- Two lugs hold the rear eye of a forklift's tilt cylinder between them and stand on the carriage's shelf.
- From the pin's axis (0, 0), y forward and z up, in mm: the shelf's top is at z -55 and reaches from y -36 to 74.
- The pin is 25 in diameter; the eye is 25 wide and needs 1 of play.
- The cylinder's body begins at y 28, 60 in diameter, and widens to its full 76 at y 36. It swings down by up to 1.3 degrees.
- Behind, the foot of a lift cylinder passes at y -39.
- Each lug takes 19.5 kN to the rear, at every lift and for the truck's whole life.
- The two pin holes must line up.
- 120 a year.

The push tips the lug backward, with 19.5 kN x 55 mm = 1.07 kN m at its foot. Behind the pin there is little room, so the foot grows forward. A low toe runs under the cylinder and makes the foot 88 long, from y -25 to 63. On 25 mm of thickness that gives 33 MPa in the seam, which is bevelled and welded through. 11 of shelf remain at either end for the weld.

The toe is only 14 to 16 high, so the swinging cylinder clears it, with 1.4 left at the tightest place, the radius at its root. Above it the lug is 50 wide. This neck is the weakest place: 0.76 kN m bend it with 73 MPa, and a radius of 18 leads into the toe.

Round the pin 12.5 of steel remain, and the pin presses the hole with 31 MPa.

The lug is laser-cut from S355. The pin holes are reamed in line after welding, since the seams would pull them apart.

The part in CadQuery (millimetres):

```python
"""Barrel lug. Its toe reaches forward under the cylinder; the seam is bevelled and welded through.

The sketch's x and y are the brief's y and z, but the pin's axis lies at (1366, -35)."""

import cadquery as cq

ram_y = 1280
shelf_z = -130
shelf_t = 40
shelf_rear, shelf_nose, lug_land = ram_y + 50, 1440, 11  # the barrel lugs are welded all round
tilt_ram_z = -35
tilt_ram_rear = 1366
pin_d = 25
lug_t = 25


def plate(thickness, *corners):
    """A plate with a closed outline through corners (x, y) or (x, y, radius)."""
    body = cq.Workplane("XY").polyline([corner[:2] for corner in corners]).close().extrude(thickness)
    for x, y, *radius in corners:
        if radius:
            corner_edge = cq.selectors.NearestToPointSelector((x, y, thickness / 2))
            body = body.edges("|Z").edges(corner_edge).fillet(radius[0])
    return body


y, z, foot, heel, toe = tilt_ram_rear, tilt_ram_z, shelf_z + shelf_t, shelf_rear + lug_land, shelf_nose - lug_land
lug = plate(lug_t, (heel, foot), (toe, foot), (toe, foot + 14, 3), (y + 25, foot + 16, 18), (y + 25, z + 25, 22), (heel, z + 25, 22))
pin_hole = cq.Workplane("XY").center(y, z).circle(pin_d / 2).extrude(lug_t)

result = lug.cut(pin_hole)
```
